Background: the handle of a jack's crank, gripped by a bare or gloved hand for 55 turns at a time.
- It spins freely on an upright 12 mm steel rod and must go on without tools or loose parts, and stay on.
- The rod ends in a head 13.5 mm across and 3 mm high. Below the head it is straight for 43 mm, then bends away on a 16 mm radius.
- The top is closed by a lid that is welded in: a disc 22.9 x 1.5 mm, flush with the top, over a plug 20 mm across and 4 mm long. The lid's pocket for the rod's head is 13.7 mm wide, and its roof lies 3 mm below the top.
- Sideways push: up to 60 N.
- Sun, rain and frost. 50,000 a year.

Polypropylene is tough enough to flex at a snap and runs on steel without grease. It must be an impact copolymer, black with carbon: the plain grade turns brittle near 0 °C and cracks in the sun. The grip is a six-sided head, 45 mm across flats, with a rounded crown, on a 24.5 mm neck; the whole is 51 mm tall. The head is a 3 mm shell, open below, so it moulds without thick lumps. Six 2 mm ribs stiffen the neck.

Three fingers stand on the ribs. The bore narrows through them from 13.5 to 12.2 mm, so the rod's head spreads them as it passes, and they close 0.65 mm a side beneath it, with 0.7 mm of end play. The bore's 14 mm mouth clears the start of the rod's bend.

The fingers' upper ends face the crown, so a pin of the mould reaches them through it. That opening becomes the lid's seat. Draft is 1 degree on the head and the neck's outside, and 0.6 inside the neck.

The part in CadQuery (millimetres):

```python
"""Knob. It is pushed on the rod and spins there. Ribs steady its neck; its fingers snap in under the rod's head."""

from math import radians, tan
import cadquery as cq

ROD_D = 12
ROD_HEAD_D, ROD_HEAD_H = 13.5, 3  # the knob snaps over it
KNOB_D, KNOB_FLATS, KNOB_H, KNOB_ROUND = 50, 45, 51, 11
NECK_D, NECK_H = 24.5, 27
KNOB_WALL, RIB_T, RIBS, RIB_H = 3, 2, 6, 32
KNOB_PLAY, KNOB_LIFT = 0.2, 0.7  # across the rod and along it
FINGERS, FINGER_D, FINGER_Z = 3, 16.5, 28  # they stand on the ribs and catch 0.65 under the rod's head
LID_D = 23
LID_SEAT = 1.5
LID_PLUG_D = 20
KNOB_ROOF = KNOB_H - KNOB_WALL
FINGER_TOP = KNOB_ROOF - ROD_HEAD_H - KNOB_LIFT
DRAFT, CORE_DRAFT = 1, 0.6


def knob_head(inset=0):
    """The six-sided head with its rounded crown, or the room inside it."""
    height = KNOB_H - NECK_H - inset
    base = cq.Workplane("XY", origin=(0, 0, NECK_H))
    hexagon = (
        base.polygon(6, KNOB_FLATS - 2 * inset, circumscribed=True)
        .extrude(height, taper=DRAFT)
        .rotate((0, 0, 0), (0, 0, 1), 30)
    )
    return (
        base.circle(KNOB_D / 2 - inset)
        .extrude(height, taper=DRAFT)
        .faces(">Z")
        .edges()
        .fillet(KNOB_ROUND - inset)
        .intersect(hexagon)
    )


def drafted(diameter, height, draft):
    """A round that widens upward by the draft."""
    cone = cq.Solid.makeCone(diameter / 2, diameter / 2 + height * tan(radians(draft)), height)
    return cq.Workplane(obj=cone)


def knob_opening():
    """The lid's seat, and the room round the fingers."""
    seat = cq.Workplane("XY", origin=(0, 0, KNOB_H - LID_SEAT)).circle(LID_D / 2).extrude(LID_SEAT)
    return drafted(LID_PLUG_D - 0.6, KNOB_H - RIB_H, CORE_DRAFT).translate((0, 0, RIB_H)).union(seat)


def knob_bore():
    """Wide enough for the rod's head between the ribs; in the fingers it narrows to the rod, as a lead-in."""
    return (
        cq.Workplane("XZ")
        .polyline([
            (0, 0),
            (ROD_HEAD_D / 2 + FINGER_Z * tan(radians(CORE_DRAFT)), 0),
            (ROD_HEAD_D / 2, FINGER_Z),
            ((ROD_D + KNOB_PLAY) / 2, FINGER_TOP),
            (0, FINGER_TOP),
        ])
        .close()
        .revolve(360, (0, 0, 0), (0, 1, 0))
    )


def knob_ribs():
    """The ribs in the neck, thinner toward its mouth."""
    length = (NECK_D - ROD_D) / 2
    return (
        cq.Workplane("XY")
        .polarArray(ROD_D / 2 - 1 + length / 2, 0, 360, RIBS)
        .rect(length, RIB_T)
        .extrude(RIB_H, taper=CORE_DRAFT)
        .rotate((0, 0, 0), (1, 0, 0), 180)
        .translate((0, 0, RIB_H))
    )


def knob_fingers():
    profile = (
        cq.Sketch()
        .circle(FINGER_D / 2)
        .circle(ROD_D / 4, mode="s")
        .parray(FINGER_D / 2, 180 / RIBS, 360, FINGERS)
        .rect(FINGER_D, RIB_T, mode="s")
        .reset()
        .clean()
    )
    return (
        cq.Workplane("XY", origin=(0, 0, FINGER_Z))
        .placeSketch(profile)
        .extrude(FINGER_TOP - FINGER_Z, taper=CORE_DRAFT)
    )


result = (
    knob_head()
    .cut(knob_head(KNOB_WALL))
    .union(drafted(NECK_D, KNOB_ROOF, DRAFT))
    .cut(drafted(NECK_D - 2 * RIB_T, RIB_H, -CORE_DRAFT))
    .union(knob_ribs())
    .cut(knob_opening())
    .union(knob_fingers())
    .cut(knob_bore())
)
```
